- Keeps a hand drill's crank wheel on its fixed axle.
- Datum: the axle's end face, 9.96 mm across with a 0.5 mm rounded edge and an M5 tapped hole.
- The wheel's hub turns round the axle and ends 0.2 mm below the datum. Its end is 16.5 mm across, also with a 0.5 mm rounded edge, and its bore is 10 mm.
- An M5 × 10 screw with a 9 mm head clamps the part; at least 7 mm of thread must enter the axle.
- Gear teeth lift the wheel with up to 80 N. Fingers pass close by.
- 400 a year.

What matters is the overlap on the hub. At 13 mm across, the washer covers the 10 mm bore by 1.5 mm all round and stays inside the hub's own edge. The 80 N lift then presses on about 54 mm², or 1.5 N/mm², which oiled metal takes easily.

It is 2 mm thick, so 8 mm of the screw still enters the axle. The 5.3 mm bore clears the M5 thread. The outer top edge is rounded 1.2 mm for the fingers, and the underside stays flat to seat on the axle's end.

It is turned and parted from free-cutting steel bar, 11SMnPb30, then tumbled and oiled. At 400 a year a stamping die isn't worth making.

The part in FreeCAD (millimetres):

```python
"""Wheel washer."""

import FreeCAD as App
import Part
from FreeCAD import Vector

WASHER_D, WASHER_THICK, WASHER_ROUND = 13, 2, 1.2
WASHER_BORE = 5.3

washer = Part.makeCylinder(WASHER_D / 2, WASHER_THICK)
top_edges = [
    e
    for e in washer.Edges
    if all(abs(v.Z - WASHER_THICK) < 1e-6 for v in e.Vertexes)
]
washer = washer.makeFillet(WASHER_ROUND, top_edges)

bore = Part.makeCylinder(WASHER_BORE / 2, WASHER_THICK + 2, Vector(0, 0, -1))
result = washer.cut(bore)

Part.show(result)
```
